Backbone of a reception robot's forearm, between elbow and hand. From the elbow axis, x points to the hand, y across, z up.

- Elbow clevis: flat face at x = 36, with four M4 screws at y ±15.5, z ±8. A lead of 2.2 comes through it at y = 6, in a bush 10.7 across that stands 1.5 out of the face, and must be tied near x = 58.
- Keep clear of a ball of 30 radius round the elbow, and of what stands out of it: the clevis's two cheeks, which run back from its face, with their outsides at y = -26 and 28.1, and z ±13; the clutch on the elbow axis, 26 across, out to y = 32.3; and the tip of an M4 stop screw at x = 17.5, out to y = -28.
- Two cover shells close on it from above and below, at z = ±2.5. Their outline starts at x = 10, is 84 wide at x = 50, 54 at 165, 84 at 218, and ends at 270. Screws of 2.9 join them through the frame at x 56, y ±28; 125, ±24; 233, ±22. One more comes down through the upper shell and ends in the frame, at x 211, y -23. The joint should show as an even dark line.
- Lamp board: x 62 to 245, 30 wide, underside at z = 3, screws of 2.2 at x 84 and 240.
- Load: 75 N at x = 224, up, down or sideways; the shells don't help.
- 80 a year.

The frame has to join a clevis, a board, two shells and a lead, and still be stiff. Printed in PA12 it is one piece, dyed black, without tools.

Two spars, 3.5 thick, run beside the board. They are 34 deep at x = 50 and taper to 12 at x = 198, following the bending moment. At x = 135, where they are 22 deep, 75 N give 75 × 89 / 565 mm³ = 12 MPa; the nylon bears about 45. Sideways, a 2 mm floor across the whole outline works as a deep web and stays under 6 MPa.

At the clevis a root block, 11 long and 42 wide, holds four M4 inserts, because screws straight into nylon would loosen under knocks. The inserts cut into the spars' roots, so that is the place to test.

The rim is 5 thick and stands 0.6 proud of the shells, which makes the dark line. Two cross ribs carry the board between its screws, and a lug with a window takes the tie.

The part in build123d (millimetres):

```python
"""Forearm frame. The forearm's backbone; its rim is the dark line between the white shells."""

import math
from build123d import *

X, Y, Z = Vector(1, 0, 0), Vector(0, 1, 0), Vector(0, 0, 1)
SIDES = (1, -1)  # the signs of mirrored places


def sin(a):
    return math.sin(math.radians(a))


def cos(a):
    return math.cos(math.radians(a))


def tan(a):
    return math.tan(math.radians(a))


INSERT_HOLE = {3: 4, 4: 5}
PILOT_HOLE = {2.2: 1.7, 2.9: 2.3}
PASS_HOLE = {2.2: 2.5, 2.9: 3.2}
BOSS_D = {2.2: 6, 2.9: 8.5, 3: 10, 4: 13}
BOARD_T = 1.6
SPRINGS = {"Disc spring": ("B", 40, 20.4, 1.5, 2.65, 2.28), "Pan disc spring": ("C", 40, 20.4, 1, 2.3, 1.35),  # DIN 2093: series, outside, bore, thickness, height free and fitted
           "Elbow disc spring": ("C", 25, 12.2, 0.7, 1.6, 1)}  # they press with 1370 N in a shoulder, 1010 N in the pan and 580 N in an elbow
HORN_H = 5
CLEVIS_IN = 23
CLEVIS_T = 3
CLEVIS_R = 13
CLEVIS_WEB = 33
HINGE_STOP = 17.5
BUSH_HOLE = 10
ELBOW_LINING, ELBOW_FLANGE, ELBOW_DISC_T = (26, 12.4, 1), (4.6, 6), 1.5
BOND_LINE = 0.1  # the epoxy under each lining
CLUTCH_CHEEK = ELBOW_FLANGE[1] + ELBOW_LINING[2] + BOND_LINE
CLUTCH_DISC = CLUTCH_CHEEK + CLEVIS_T + BOND_LINE + ELBOW_LINING[2]
CLUTCH_TOP = CLUTCH_DISC + ELBOW_DISC_T + SPRINGS["Elbow disc spring"][5]
SERVO_FACE = CLEVIS_IN - HORN_H
ELBOW_CHEEK, ROOT_SCREWS = SERVO_FACE + CLUTCH_CHEEK, (8, 15.5)  # inner face of the clevis's cheek at the clutch, in y; the four M4 in the clevis's flat face, in z and y
LAMP_LEAD = 2.2
LEAD_EXIT = 6
LUG = (7.5, 3, 7.4)
LUG_BAR = 3
LUG_WINDOW = (1.6, 3.4)
FOREARM_TIE = 58
FRAME_T = 5
FOREARM_START = 10
SOCKET_R = 31
SOCKET_FLARE = (20, 30)  # from this height the socket's wall opens at this angle, so that a broad face meets a finger in the crook
FOREARM_SCREWS = [(x, s * y) for x, y in ((56, 28), (125, 24), (233, 22)) for s in SIDES]
ROOT_BLOCK, ROOT_INSERT_DEPTH = (11, 21, 14), 9.5  # length, half width and half height
SPAR_Y, SPAR = (15.5, 19), [(50, 17), (90, 14.5), (135, 11), (165, 9), (198, 6), (205, 2.5), (233, 2.5)]  # two spars beside the board carry the hand's load to it: x and half height
HAND_SCREW = (211, -23)
RIM_PROUD = 0.6
STRIP_Z = 3
STRIP_SCREWS = [(84, 0), (240, 0)]
STRIP_RIBS = (130, 185)
FOREARM_ROWS = [  # x from the elbow, half width, above and below the frame, fullness
    (4, 33.5, 23, 25, 2.2), (25, 39.5, 28, 29, 2.3), (50, 42, 29.5, 28, 2.3), (90, 39.5, 26, 24, 2.3), (135, 32, 19.5, 17.5, 2.3), (165, 27, 16, 14.5, 2.3),
    (180, 31.5, 16, 14, 2.4), (195, 38.5, 16.5, 14, 2.5), (218, 42, 16, 14.5, 2.6), (243, 32, 14, 14.5, 2.7), (260, 22, 11.5, 13, 2.7), (267, 14, 8, 9.5, 2.4), (270, 6, 4, 4.5, 2)]


def spot(at, way, x_dir=None):
    """A place whose z points along way."""
    return Plane(at, x_dir=x_dir, z_dir=way).location


def rod(at, way, d, length):
    return Solid.make_cylinder(d / 2, length, Plane(at, z_dir=way))


def block(x0, x1, y0, y1, z0, z1):
    return Solid.make_box(abs(x1 - x0), abs(y1 - y0), abs(z1 - z0), Plane((min(x0, x1), min(y0, y1), min(z0, z1))))


def square(half_x, half_y=None):
    return [(sx * half_x, sy * (half_y or half_x)) for sx in SIDES for sy in SIDES]


def cut(*tools):
    """Takes the tools off the piece that is being built."""
    add(list(tools), mode=Mode.SUBTRACT, clean=False)


def even(rows, count, spans):
    """So many rows at even steps, on smooth curves through the given ones; the first columns, spans of them, measure the steps."""
    steps = [math.dist(a[:spans], b[:spans]) for a, b in zip(rows, rows[1:])]
    rates = [[(v - u) / h for u, v in zip(a, b)] for a, b, h in zip(rows, rows[1:], steps)]
    slopes = [rates[0], *([(p * k + q * h) / (h + k) for p, q in zip(a, b)] for a, b, h, k in zip(rates, rates[1:], steps, steps[1:])), rates[-1]]
    out = []
    for i in range(count):
        s, k = i * sum(steps) / (count - 1), 0
        while k < len(steps) - 1 and s > steps[k]:
            s, k = s - steps[k], k + 1
        t, h = s / steps[k], steps[k]
        out.append([(1 + 2 * t) * (1 - t) ** 2 * a + t * (1 - t) ** 2 * h * p + t * t * (3 - 2 * t) * b + t * t * (t - 1) * h * q
                    for a, b, p, q in zip(rows[k], rows[k + 1], slopes[k], slopes[k + 1])])
    return out


FOREARM_LUG = spot((FOREARM_TIE, LEAD_EXIT, STRIP_Z + BOARD_T + 2), X, Z)


def tie_lug():
    """The lamps' lead runs along the lug's own z, which is the frame's x, on a bar that a cable tie goes round."""
    (deep, wide, long), (gap, window), r = LUG, LUG_WINDOW, LAMP_LEAD / 2
    return block(-r, -deep, -wide / 2, wide / 2, -long / 2, long / 2) - block(-r - LUG_BAR, -r - LUG_BAR - gap, -wide, wide, -window / 2, window / 2)


def forearm_plan(grown, start):
    rows = [r for r in even(FOREARM_ROWS, 40, 2)[:-1] if r[1] + grown > 10]
    edge = [(r[0] + grown * max(0, r[0] - 225) / 50, r[1] + grown * min(1, (285 - r[0]) / 50)) for r in rows]
    with BuildSketch() as plan:
        with BuildLine():
            Spline(*edge, (FOREARM_ROWS[-1][0] + grown + 0.2, 0), *((x, -y) for x, y in edge[::-1]))
            Line(edge[0], (edge[0][0], -edge[0][1]))
        make_face()
        Rectangle(2 * start, 200, mode=Mode.SUBTRACT)
    return plan.sketch


def elbow_socket(wall=0.0):
    """The room for the knuckle and the collar at the forearm's rear; it flares toward the top."""
    (z, angle), r = SOCKET_FLARE, SOCKET_R + wall
    return Solid.revolve(Face(Wire([Edge.make_three_point_arc((0, 0, -r), (r * cos(45), 0, -r * sin(45)), (r, 0, 0)),
                                    *Wire.make_polygon([(r, 0, 0), (r, 0, z), (r + 20 * tan(angle), 0, z + 20), (0, 0, z + 20), (0, 0, -r)], close=False).edges()])), 360, Axis.Z)


def clevis_room():
    """For the clevis, for the clutch with its spring still free, and for the stop screw's tip."""
    play, idler_side = 0.6, -CLEVIS_IN - CLEVIS_T
    return [block(-1, CLEVIS_WEB + CLEVIS_T, idler_side - play, ELBOW_CHEEK + CLEVIS_T + play, -CLEVIS_R - play, CLEVIS_R + play),
            rod((0, 0, 0), Y, ELBOW_LINING[0] + 2 * play, SERVO_FACE + CLUTCH_TOP + 1), block(-1, HINGE_STOP + 3, idler_side - play - 2, 0, -FRAME_T, FRAME_T)]


t, root, (long, wide, high) = FRAME_T, CLEVIS_WEB + CLEVIS_T, ROOT_BLOCK
with BuildPart() as frame:
    extrude(Pos(0, 0, -t / 2) * forearm_plan(RIM_PROUD, FOREARM_START), amount=t, dir=Z)
    extrude(Pos(0, 0, 2 - t / 2) * forearm_plan(-6, root + 14), amount=t, dir=Z, mode=Mode.SUBTRACT)
    add([block(root, root + long, -wide, wide, -high, high), FOREARM_LUG * tie_lug()])
    with BuildSketch(Plane.XZ.offset(-SPAR_Y[1]), Plane.XZ.offset(SPAR_Y[0])):
        edge = [(root, high), *SPAR]
        Polygon(*((x, -z) for x, z in edge), *edge[::-1], align=None)
    extrude(amount=SPAR_Y[1] - SPAR_Y[0])
    add([*(rod((x, y, -t / 2), Z, 9, t) for x, y in FOREARM_SCREWS), rod((*HAND_SCREW, -9), Z, 7, 9 + t / 2), *(rod((x, y, -7), Z, BOSS_D[2.2], 7 + STRIP_Z) for x, y in STRIP_SCREWS)])
    add([block(x - 1, x + 1, -SPAR_Y[0], SPAR_Y[0], -1, STRIP_Z) for x in STRIP_RIBS])
    cut(elbow_socket(), *clevis_room(), rod((root, LEAD_EXIT, 0), X, BUSH_HOLE + 1.2, 14), *(rod((root, y, z), X, INSERT_HOLE[4], ROOT_INSERT_DEPTH) for z, y in square(*ROOT_SCREWS)))
    cut(*(rod((x, y, -t), Z, PASS_HOLE[2.9], 2 * t) for x, y in FOREARM_SCREWS))
    cut(rod((*HAND_SCREW, t), -Z, PILOT_HOLE[2.9], 12.5), *(rod((x, y, t), -Z, PILOT_HOLE[2.2], 11) for x, y in STRIP_SCREWS))

result = frame.part
```
